- End piece of one gripper finger. It joins a level rod to an upright pin that presses on the end of a plate or rack.
- Datum: the point where the pin's axis crosses the rod's axis; y runs back along the rod.
- Rod: steel, 5 mm across, its end at y 14.
- Pin: steel, 3 mm across and 32 mm long, from 5 mm above the datum to 27 mm below. A soft sleeve covers its lowest 12 mm.
- Grip force: up to 21 N, square to both rod and pin, at the middle of the sleeve.
- The top of a held rack is 16 mm below the datum.
- It must not turn on the rod. Ethanol splashes.
- 60 needed a year.

The grip force acts 21 mm below the rod, so it tries to twist the tip with 21 N x 21 mm = 440 N mm. The tip therefore holds the rod twice. A bore 0.02 mm under size takes the last 10 mm of it as a press fit, and an M3 screw from above bears on it at y 19.

The block is 10 mm wide, 12 mm high and 28 mm long. Its underside stays 10 mm above a held rack. The pin is pressed into the block over 11 mm, which keeps it upright. There is 2.5 mm of metal each side of the rod.

Stainless 303 machines cleanly and stands ethanol. The block is milled with 2 mm corner radii, then drilled from the end and from the top. The seats of rod and pin are drilled small and reamed to 4.98 and 2.98 mm, as a drill alone cuts too wide for a press fit.

The part in OpenSCAD (millimetres):

```openscad
// Far tip.

$fn = 96;

TIGHT = 0.02;  // the seats of rod and pin are so much under size
eps = 0.01;

ROD_Y = 14;
TIP_END = 24;
TIP_SCREW = 19;
FAR_PINS = [0];

width = 10;
thickness = 12;
top = thickness / 2;

// Hole down from the origin, open at the top
module hole(d, depth) {
    translate([0, 0, -depth])
        cylinder(d = d, h = depth + eps);
}

// Blind hole down from the origin, with the cone of the drill's point
module drilled(d, depth) {
    rotate_extrude()
        polygon([
            [0, -depth - 0.3 * d],
            [d / 2, -depth],
            [d / 2, eps],
            [0, eps]
        ]);
}

module plate(x0, x1, y0, y1, thickness, radius = 3) {
    linear_extrude(thickness)
        offset(r = radius) offset(delta = -radius)
            translate([x0, y0])
                square([x1 - x0, y1 - y0]);
}

difference() {
    translate([0, 0, -top])
        plate(-width / 2, width / 2, FAR_PINS[0] - 4, TIP_END, thickness, 2);

    // Rod
    translate([0, TIP_END, 0])
        rotate([-90, 0, 0])
            drilled(5 - TIGHT, TIP_END - ROD_Y + 0.5);

    // Pins
    for (y = FAR_PINS)
        translate([0, y, top])
            hole(3 - TIGHT, thickness + eps);

    // Screw, down into the rod's bore
    translate([0, TIP_SCREW, top])
        hole(3, 5.5);
}
```
